Each tailstock needs something to turn its feed screw by hand: 1 Nm in normal use, 5 Nm when a pupil overdoes it. We make 500 a year, and it is the part customers touch most.

Datum is the face of a 20 mm washer on the screw, 12.25 mm behind the tailstock's body. From there the screw offers a 9.98 mm seat, 11 long. A 3 x 3 x 8 key is centred at 5.5 and sunk 1.8 into the seat. Behind it an M8 stub reaches 24.5; a 16 mm washer and a lock nut, 13 across flats, go on it and need a socket. A round cap, 38 mm across, fills the space between body and washer. The axis is 65 mm above the table, and knuckles must pass.

A round rim and tapering spokes are shapes to cast, and 500 a year suits a sand pattern. A356 fills thin spokes well and polishes.

I make the wheel 80 mm across: 1 Nm is then 25 N at the rim, and 25 mm remain above the table for knuckles. The rim is a 13 mm round, set back so that it begins 9 mm behind the washer, about 21 from the body, which lets fingers close round it. Three spokes, deeper towards the hub, join it. The hub has 2 degrees of draft each way from the rim's middle, where the mould parts.

After casting, the hub is faced to 12 mm, 1 mm longer than the seat, so the nut clamps the wheel. A 30 degree dish gives the socket room. At 5 Nm the key sees 1 kN on a shallow side in soft metal, so I rely on the nut's clamping as well.

The part in build123d (millimetres):

```python
"""Handwheel."""

from math import radians, tan
from build123d import *

EDGE = 0.5  # broken edges and lead-ins
WHEEL_D, WHEEL_RIM_D, WHEEL_RIM_Z, WHEEL_HUB_D, WHEEL_HUB_L, WHEEL_BORE, WHEEL_DISH = 80, 13, 15.5, 20, 12, 10, 30
SPOKES, SPOKE_ROOT, SPOKE_END = 3, (6.5, 6.5, 3, 12), (32.5, 5, 3, 4)  # radius, half width, height from the rim's middle away from the washer, and towards it
FEATHER_W = 3
FEATHER_SINK = 1.8


def half_section(points, plane=Plane.XZ):
    with BuildSketch(plane) as section:
        Polygon(*points, align=None)
    return section.sketch


def wheel_spoke():
    """Half ellipses on both sides of the rim's middle, deeper toward the hub."""
    with BuildPart() as spoke:
        for r, half, before, behind in (SPOKE_ROOT, SPOKE_END):
            with BuildSketch(Plane((r, 0, WHEEL_RIM_Z), x_dir=(0, 1, 0), z_dir=(1, 0, 0))):
                with BuildLine():
                    Spline((half, 0), (0, before), (-half, 0), tangents=((-0.15, 1), (-0.15, -1)))
                    Spline((-half, 0), (0, -behind), (half, 0), tangents=((0.15, -1), (0.15, 1)))
                make_face()
        loft()
    return spoke.part


def wheel_casting(stock=0):
    """The handwheel as cast, before its face is dished; stock lengthens the hub."""
    draft, low, high = tan(radians(2)), -stock, WHEEL_RIM_Z + WHEEL_RIM_D / 2
    with BuildPart() as casting:
        revolve(half_section([(0, low), (WHEEL_HUB_D / 2 - (WHEEL_RIM_Z - low) * draft, low), (WHEEL_HUB_D / 2, WHEEL_RIM_Z),
                              (WHEEL_HUB_D / 2 - (high - WHEEL_RIM_Z) * draft, high), (0, high)]), Axis.Z)
        with Locations((0, 0, WHEEL_RIM_Z)):
            Torus((WHEEL_D - WHEEL_RIM_D) / 2, WHEEL_RIM_D / 2)
        with PolarLocations(0, SPOKES, 180 / SPOKES):
            add(wheel_spoke())
    return casting.part


def wheel_dish(top):
    """The hollow that is turned for the nut, up to the level top."""
    return [(0, WHEEL_HUB_L), (WHEEL_HUB_D / 2, WHEEL_HUB_L), (WHEEL_HUB_D / 2 + (top - WHEEL_HUB_L) / tan(radians(WHEEL_DISH)), top), (0, top)]


WHEEL_KEYWAY_R, WHEEL_KEYWAY_W = WHEEL_BORE / 2 + FEATHER_W - FEATHER_SINK + 0.2, FEATHER_W + 0.04  # D10

with BuildPart() as wheel:
    add(wheel_casting())
    revolve(half_section(wheel_dish(WHEEL_RIM_Z + WHEEL_RIM_D)), Axis.Z, mode=Mode.SUBTRACT)
    with Locations(Rot(180, 0, 0)):
        CounterSinkHole(WHEEL_BORE / 2, WHEEL_BORE / 2 + EDGE, WHEEL_HUB_L, 90)
    Box(WHEEL_KEYWAY_R, WHEEL_KEYWAY_W, WHEEL_HUB_L, align=(Align.MIN, Align.CENTER, Align.MIN), mode=Mode.SUBTRACT)

result = wheel.part
```
